- Runs along the upper and lower edges of a battery tier's end walls, outside the sealed box. It holds the screws of the plastic end covers and the posts that align stacked tiers.
- Datum: middle of the tier's edge on the end wall; across, away from the edge, outward, mm. Upper and lower edges mirror each other.
- Screws arrive from outside, where the covers' bosses end 29 outward: M5 at (±118, 13.5); M4 at (0, 9), (±147, 9) and (±164, 12).
- Posts are 12 thick, with 12.8 collars and 18 heads, at ±118 across and 14.5 outward. At an upper edge they are fixed and point up; at a lower edge the posts from below enter by 24.
- The covers leave 366 across and 32 outward; on the control unit the hood's lower flanges leave only 354 across.
- A pull of 230 N on the tower may fall on one post.
- Damp air reaches it.
- 23 per product, 460,000 a year.

Nuts and posts need metal outside the box, so that they do not pierce the sealed wall. A channel gives three faces for this: one leg lies on the end wall for spot welding, the web takes the posts, and the other leg holds the nuts exactly 29 mm out, where the covers' bosses end.

The hole pattern is symmetrical, so one rail, turned over, serves upper and lower edges at both ends. It carries the holes for every cover, seven for nuts and two for posts, even where some stay empty. At 460,000 a year one press tool is worth that. It is blanked, pierced and folded from 1.52 mm DC01 and coated with the housing.

The legs are 22 mm high, which covers the M5 nuts at 13.5 mm. The side away from the edge is open, because a post enters by 24 mm. Its 13 mm hole leaves 0.5 mm all round a 12 mm post. Even on one post, 230 N / (12 x 1.52 mm) is only 13 MPa. The length is 344 mm.

CAD program (build123d, mm):

```python
"""End rail. A channel along the top and bottom of each end wall, with the holes for every cover's nuts and for the posts."""

from build123d import *

PITCH = 233
THICK = 1.52
CLINCH = {4: (5.4, 7.9, 2), 5: (6.4, 8.7, 2), 6: (8.7, 11, 4)}  # shank, body, height
RAIL_L, RAIL_W, RAIL_H = 344, 29, 22
POST_HOLE = 13
RIGHT_SCREW_Y = 118
RIGHT_SCREW_Z = 13.5
LEFT_SCREW_Y, LEFT_SCREW_Z = 147, 9
RIGHT_SCREWS = [(s * RIGHT_SCREW_Y, z) for z in (RIGHT_SCREW_Z, PITCH - RIGHT_SCREW_Z) for s in (-1, 1)]
LEFT_LOW = [(s * LEFT_SCREW_Y, LEFT_SCREW_Z) for s in (-1, 1)]
LOCK_AT = (0, LEFT_SCREW_Z)
WIRING_SCREW_Y, WIRING_SCREW_Z = 164, 12
WIRING_LOW = [(s * WIRING_SCREW_Y, WIRING_SCREW_Z) for s in (-1, 1)]


def holes(d, points, plane=Plane.XY, reach=10):
    """Punches through a sheet that lies on the plane."""
    with BuildPart() as part:
        with BuildSketch(plane):
            with Locations(*points):
                Circle(d / 2)
        extrude(amount=reach, both=True)
    return part.part


def cut(*tools):
    add(tools, mode=Mode.SUBTRACT)


def folded(plane, middle_line, t, length):
    """Bent sheet: its middle line lies in the plane, and it runs half the length to each side."""
    with BuildPart() as part:
        with BuildSketch(plane):
            with BuildLine():
                FilletPolyline(*middle_line, radius=1.5 * t)
            trace(line_width=t)
        extrude(amount=length / 2, both=True)
    return part.part


def pair(x=0, y=0, about=(0, 0)):
    return [(about[0] - x, about[1] - y), (about[0] + x, about[1] + y)]


half = THICK / 2
face = Plane.XY.offset(RAIL_W)
with BuildPart() as part:
    add(folded(Plane.YZ, [(RAIL_H, half), (half, half), (half, RAIL_W - half), (RAIL_H, RAIL_W - half)], THICK, RAIL_L))
    cut(holes(CLINCH[5][0], RIGHT_SCREWS[:2], face), holes(CLINCH[4][0], [*LEFT_LOW, LOCK_AT, *WIRING_LOW], face))
    cut(holes(POST_HOLE, pair(RIGHT_SCREW_Y, about=(0, RAIL_W / 2)), Plane.XZ))

result = part.part
```
